This panel closes the lower part of a robot's electrical cabinet, and comes off by hand for service. Measured from the middle of the cabinet's underside, with y inward from the front face, the side walls stand 443 mm apart inside, the floor's front edge is at y 2 and z 0 to 2, and a stop on each wall lies at y 15 from z 452 to 508; an upper panel begins at z 480.75 and hangs on two hinges with M4 screws at x −159.5, −129.5, 125.5 and 155.5, z 465. On each side 500 N draw latches hook over the front face at z 18 and 442, and a 2 mm lanyard at y 11, z 445 holds half of both panels' 6 kg when they are off; the site is dusty, but filtered fans blow twice as much air into the cabinet as others draw out, and ten are made a year. 230 V runs inside and the hinges are plastic, so the panel needs an M6 earth stud on its back, at x 81.5, z 448.

Four latches pull at the edges, so the edges need something to bear on. I fold a 15 mm lip along each side of a 2 mm mild steel sheet. The upper latches press the lips on the stops, and the lower ones press the sheet on the floor's edge. The lips also keep the tall sides straight.

The panel is 442 mm wide, which leaves 0.5 mm at each wall, and 478.75 mm high, which leaves 1.5 mm below the upper panel. These gaps have no seal: while the fans run, air blows out through them and keeps the dust out. The lips begin above the floor, so the sheet can lie against its edge.

Four 5.4 mm holes take clinch nuts for the hinges, as the sheet is too thin for threads. Two more M6 x 12 studs on the sheet's back, at x ±200, z 445, each hold a lanyard's eye under a lock nut. A hole in each lip would be simpler, but a lanyard's 2 mm end has only 0.5 mm between lip and wall, so the panel couldn't close with its lanyards on: 1.5 mm would be lacking on each side. Half of 6 kg is 29 N, which shears a stud's 20 mm² with 1.5 MPa. The eye lies near y 4, and the limp lanyard bends the 7 mm from y 11 to it. I ask the lanyards' designer for a 6.4 mm eye on each, at most 3 mm thick: with the stud's 1 mm flange and the 7 mm nut that takes 11 of the 12 mm.

It is laser-cut and folded, the earth stud and the lanyards' two, which aren't drawn, are welded on, and the panel is coated with all three masked. Its long edges are brushed to a 0.3 mm break first, because it is lifted by them.

The part in build123d (millimetres):

```python
"""Lower panel, drawn in the robot's coordinates: the brief's zero lies at x 38.5, y -410, z 500."""

import math
from types import SimpleNamespace as Sizes
from build123d import *

X, Y, Z = Vector(1, 0, 0), Vector(0, 1, 0), Vector(0, 0, 1)
ADD, CUT = Mode.ADD, Mode.SUBTRACT
SIDES = (-1, 1)  # right, left
CLINCH = {3: 4.2, 4: 5.4, 5: 6.4, 6: 8.7}  # holes for self-clinching nuts, which carry every thread in thin sheet
EDGE_BREAK = 0.3  # on cut edges that a hand meets
SHEET = 2


def grid(us, vs):
    return [(u, v) for u in us for v in vs]


def on_y(y, spots):
    return [(x, y, z) for x, z in spots]


def at(point, z=Z, x=None):
    """A place with its z axis along z."""
    return Plane(point, x_dir=x or (Y if abs(Vector(z).X) > 0.9 else X), z_dir=z).location


FRAME_OUT = 120
DECK_Z = 500
CAB = Sizes(x=(-185, 262), y=(-410, -FRAME_OUT), z=(DECK_Z, 1290))
CAB_SPLIT = 980
CAB_HINGES = (-106, 179)
PANEL_HINGE = Sizes(length=50, width=25, t=5, rise=8, r=5, screws=grid((-15, 15), (15,)), stop=None)


def block(x0, x1, y0, y1, z0, z1, mode=ADD):
    with Locations(((x0 + x1) / 2, (y0 + y1) / 2, (z0 + z1) / 2)):
        Box(abs(x1 - x0), abs(y1 - y0), abs(z1 - z0), mode=mode)


def rods(d, points, way, length, mode=ADD):
    with Locations(*[at(Vector(p) + way * length / 2, way) for p in points]):
        Cylinder(d / 2, length, mode=mode)


def holes(d, points, way, depth):
    rods(d, points, way, depth, CUT)


def flange(t, start, end, out, up, height):
    """A square bend and its leg. start, end: where the bend begins, on the face away from up; height: over all."""
    start, end = Vector(start), Vector(end)
    section = Face(Wire([Edge.make_three_point_arc((0, 0), (2 * t * math.sqrt(0.5), 2 * t - 2 * t * math.sqrt(0.5)), (2 * t, 2 * t)),
                         *Wire.make_polygon([(2 * t, 2 * t), (2 * t, height), (t, height), (t, 2 * t)], close=False).edges(),
                         Edge.make_three_point_arc((t, 2 * t), (t * math.sqrt(0.5), 2 * t - t * math.sqrt(0.5)), (0, t)), Edge.make_line((0, t), (0, 0))]))
    extrude(Plane(start, x_dir=out, z_dir=out.cross(up)) * section, (end - start).length, dir=(end - start).normalized())


def break_edges(part, size, over=0):
    """The cut edges of a sheet's outline and windows that are longer than over, brushed on both skins; size 0 leaves the piece as it is cut."""
    if not size:
        return
    faces, cut = [(face, set(face.edges())) for face in part.faces().sort_by(SortBy.AREA)], []
    for _ in SIDES:
        skin = [faces.pop()]
        for face, edges in skin:  # it runs on over the bends
            for other in [(f, rim) for f, rim in faces if any(f.normal_at(e @ 0.5).dot(face.normal_at(e @ 0.5)) > 0.999 for e in rim & edges)]:
                faces.remove(other)
                skin.append(other)
        cut += [e for face, _ in skin for e in face.edges() if e.length > over and not e.is_closed and sum(e in rim for _, rim in skin) == 1]
    chamfer(cut, size)


PANEL_LIP = 15


def panel(case, face, inward, z0, z1, gap=0.5, lip=PANEL_LIP):
    """A panel that lies between the cabinet's side walls, with a stiffening lip at each."""
    x0, x1 = case.x[0] + 3 * SHEET + gap, case.x[1] - 3 * SHEET - gap
    block(x0, x1, face, face + inward * SHEET, z0, z1)
    for x, out in ((x0, -X), (x1, X)):
        flange(SHEET, (x, face, max(z0, case.z[0] + SHEET)), (x, face, min(z1, case.z[1] - 3 * SHEET)), out, Y * inward, lip)


def hinge_screws(way):
    return [(x + u, CAB_SPLIT + way * v) for x in CAB_HINGES for u, v in PANEL_HINGE.screws]


edge = EDGE_BREAK

with BuildPart() as door:
    panel(CAB, CAB.y[0], 1, CAB.z[0] + 0.5, CAB_SPLIT - 0.75)
    holes(CLINCH[4], on_y(CAB.y[0], hinge_screws(-1)), Y, SHEET)
    # the earth stud and the lanyards' two studs are pieces of their own, welded on the back; the lips have no room for a lanyard's end
    break_edges(door.part, edge, over=5 * SHEET)

result = door.part
```
